The open front of a dredging hood needs a cover that lets silt through to a turning auger and keeps out stones that would jam it. The hood is 1,034 mm wide. Counted from the lower lip, its front edge runs 59 mm forward and 178 mm up to a knee, then another 18 mm forward and 140 mm up to the top. The auger's flights pass 10 mm behind this line and its paddles 25 mm. M6 threads wait in the hood: three along the top, three along the lip and one in each side. Along the top and the lip they stand in the middle and 495 mm to either side, 17.3 mm from the top edge and 10 mm from the lip, each row on the centre line of a 20 mm wide rail that backs the sheet from side to side. Those in the sides stand 511 mm from the middle and 160 mm up the slope from the lip. Driving into a silt bank can press on it with 2.5 kN, spread over the face. It comes off for cleaning and oil checks; 60 a year, always in gritty water.

A stone that gets in must have room at the paddles and at the flights. The paddles pass 25 mm behind the 3 mm sheet and would allow 20 mm squares. The flights pass only 10 mm behind it: they push stones along, but one of 11 to 20 mm could wedge between a flight's rim and the sheet, and the auger would have to be run backwards to free it. So I cut 10 mm squares, which hold back every stone thicker than the flights' gap. They stand 18.5 mm from centre to centre both ways. Fourteen rows of 54 give 756 openings, 756 cm² in all, and the outermost edges are 990.5 mm apart. The rows keep clear of both rails, so all of that is free.

The bank's push is 7.4 kPa. Between top and bottom bolts, 302 mm apart, each upright bar of 8.5 mm carries a strip 18.5 mm wide: 0.136 × 302² / 8 / 12.75 gives about 122 MPa in S235. A 2 mm sheet would see 274 MPa and yield.

The openings are cut by laser in the flat sheet, and the 11° knee is then rolled to a radius of about 100 mm. The rows keep clear of the bend's middle. Eight 6.6 mm holes take the bolts, so one person with a spanner can take it off.

The screen is no guard for hands: a fingertip goes through a 10 mm square and meets the flights 10 mm behind it, where such an opening calls for 25 mm. The hydraulic supply must be shut off and locked before anyone touches the screen or undoes a bolt. I ask the hood's designer for an engraved sign that says so, 200 × 60 mm, on top of the hood just behind the screen, with its middle 360 mm to the left of the hood's: "Lock off the hydraulic supply before you touch the screen or its bolts".

The model, in CadQuery:

```python
"""Screen, drawn where it sits on the robot: x runs forward, y to the left and z up from the ground under the robot's middle. The lower lip lies at x = 912, z = 3."""

import math
import cadquery as cq

SIDES = (-1, 1)  # right, left
CLEAR = {3: 3.4, 4: 4.5, 6: 6.6, 8: 9, 10: 11, 12: 13.5, 16: 17.5}
AUGER_X, AUGER_Z, HEAD_TILT = 869, 203, 3.5
HOOD_TOP = 111
HOOD_HALF = 505
END_T = 12
SCREEN_TOP_X, SCREEN_KNEE, SCREEN_TIP, SCREEN_T, SCREEN_SWEEP = 989, (971, 181), (912, 3), 3, 100
SCREEN_HOLE, SCREEN_COLUMNS, SCREEN_PITCH = 10, 54, 18.5  # the flights pass 10 behind the sheet, and no thicker stone may come in
SCREEN_UPPER, SCREEN_LOWER = [33 + k * SCREEN_PITCH for k in range(6)], [35 + k * SCREEN_PITCH for k in range(8)]  # rows, from the top edge and from the lip, clear of rails and bend
RAIL_W = 20
RAIL_DROP = 7.3
RAIL_SCREWS = (-495, 0, 495)
MID_SCREW = 160


def hood_top(x):
    tilt = math.radians(HEAD_TILT)
    return x, AUGER_Z + HOOD_TOP / math.cos(tilt) + (x - AUGER_X) * math.tan(tilt)


def facet(a, b):
    """On the screen's outside at a: y runs toward b, z points outward."""
    way = cq.Vector(b[0] - a[0], 0, b[1] - a[1]).normalized()
    across = cq.Vector(0, math.copysign(1, way.z), 0)
    return cq.Plane(origin=(a[0], 0, a[1]), xDir=across, normal=across.cross(way))


SCREEN_TOP = hood_top(SCREEN_TOP_X)
UPPER, LOWER = facet(SCREEN_TOP, SCREEN_KNEE), facet(SCREEN_TIP, SCREEN_KNEE)
UPPER_SCREWS = [(y, RAIL_DROP + RAIL_W / 2) for y in RAIL_SCREWS]
LOWER_SCREWS = [*((y, RAIL_W / 2) for y in RAIL_SCREWS),
                *((s * (HOOD_HALF + END_T / 2), MID_SCREW) for s in SIDES)]


def folded(thickness, *corners):
    """The section of a bent sheet, its bends still sharp: its outside runs through the corners, its metal lies to their left."""
    left = [cq.Vector(a[1] - b[1], b[0] - a[0], 0).normalized() for a, b in zip(corners, corners[1:])]
    inner = []
    for c, m, n in zip(corners, left[:1] + left, left + left[-1:]):
        point = cq.Vector(c[0], c[1], 0) + (m + n) * (thickness / (1 + m.dot(n)))
        inner.append((point.x, point.y))
    return [*corners, *inner[::-1]]


knee_x, knee_z = SCREEN_KNEE
screen = (
    cq.Workplane("XZ")
    .polyline(folded(SCREEN_T, SCREEN_TIP, SCREEN_KNEE, SCREEN_TOP))
    .close()
    .extrude(HOOD_HALF + END_T, both=True)
    .edges(cq.selectors.NearestToPointSelector((knee_x, 0, knee_z)))
    .fillet(SCREEN_SWEEP + SCREEN_T)
    .edges(cq.selectors.NearestToPointSelector((knee_x - SCREEN_T, 0, knee_z)))
    .fillet(SCREEN_SWEEP)
)

for place, rows, screws in ((UPPER, SCREEN_UPPER, UPPER_SCREWS), (LOWER, SCREEN_LOWER, LOWER_SCREWS)):
    mesh = (
        cq.Workplane(place)
        .center(0, (rows[0] + rows[-1]) / 2)
        .rarray(SCREEN_PITCH, SCREEN_PITCH, SCREEN_COLUMNS, len(rows))
        .rect(SCREEN_HOLE, SCREEN_HOLE)
        .extrude(-SCREEN_T)
    )
    screw_holes = cq.Workplane(place).pushPoints(screws).circle(CLEAR[6] / 2).extrude(-SCREEN_T)
    screen = screen.cut(mesh).cut(screw_holes)

result = screen
```
